Design the piece that joins a robot's wrist to the reducer that rolls it.

Datum: the reducer's output face, z = 0, with the wrist at +z.
- Reducer output: 100 mm spigot, 5 mm high, with an O-ring round it; nine M10 threads on a 136 mm circle, in three groups of three at 24° steps. Its fixed case, 186 mm in diameter, lies behind the face. At z = -28 the screw heads on its 222 mm flange begin.
- Wrist: a 204 mm face at z = 32, with twelve M10 clearance holes on a 184 mm circle, screwed from the wrist's side. A 110 mm rim with an O-ring stands 5 mm out of it, and six M6 heads stand 6 mm further.
- Drive shafts pass through the middle, in a 60 mm way.
- Torque up to 2.9 kN m, tilting moment about 1.4 kN m.
- Splashed with water; grease inside.
- 700 a year.

Two bolt rings must share 32 mm of length, and one has to be tightened before the wrist hides it. The collar is turned from 42CrMo4, because all its fits are round, and both rings are then drilled on the mill.

The nine reducer screws go in first. Their heads are sunk 12 mm, which leaves 20 mm of steel under them. At 47 kN each and a friction of 0.12 they hold 9 x 47 x 0.12 x 0.068 = 3.5 kN m, against 2.9. The twelve wrist screws enter blind threads 20 mm deep, further out.

A 100 mm recess, 6 mm deep, centres the collar on the spigot, whose O-ring seals the grease in. On the wrist's side a 110 mm recess, 12 mm deep, takes the rim and its O-ring and clears the M6 heads by 1 mm. The bore is 60 mm.

A skirt, 218 mm outside and 192 inside, reaches 22 mm back over the reducer's case. It keeps direct splashes off the gap, 3 mm clear of the case and 6 mm short of its screw heads.

CAD program (CadQuery, mm):

```python
"""Wrist collar."""

import math
import cadquery as cq


def polar(r, angle):
    return r * math.cos(math.radians(angle)), r * math.sin(math.radians(angle))


def three_groups(count, pcd, step):
    return [polar(pcd / 2, 120 * g + (k - (count - 1) / 2) * step) for g in range(3) for k in range(count)]


PITCH = 1.5  # M10
CLEAR = 11
HEAD = 16  # ISO 4762
SPIGOT = 100
OUT_BOLTS = three_groups(3, 136, 24)
J4_FACE = 240
NECK_FACE = 208
CARRIER_RIM_D = 110

t = J4_FACE - NECK_FACE
floor = t - 12  # room for the wrist's rim and the screw heads on it

# A lathe profile about z through points (radius, z)
profile = [
    (30, 6),
    (SPIGOT / 2, 6),
    (SPIGOT / 2, 0.6),
    (SPIGOT / 2 + 0.6, 0),
    (96, 0),
    (96, -21),
    (97, -22),
    (108, -22),
    (109, -21),
    (109, t - 3),
    (106, t),
    (CARRIER_RIM_D / 2 + 0.6, t),
    (CARRIER_RIM_D / 2, t - 0.6),
    (CARRIER_RIM_D / 2, floor),
    (30, floor),
]
part = cq.Workplane("XZ").polyline(profile).close().revolve(360, (0, 0), (0, 1))

top = cq.Workplane("XY", origin=(0, 0, t))

# Clearance holes, counterbored
part = part.copyWorkplane(top).pushPoints(OUT_BOLTS).cboreHole(CLEAR, HEAD + 2, 12)

# Tapped holes for the neck bolts: thread, then core
part = part.copyWorkplane(top).polarArray(184 / 2, 15, 360, 12).hole(10, 20)
part = part.copyWorkplane(top).polarArray(184 / 2, 15, 360, 12).hole(10 - PITCH, 20 + 2 * PITCH)

result = part
```
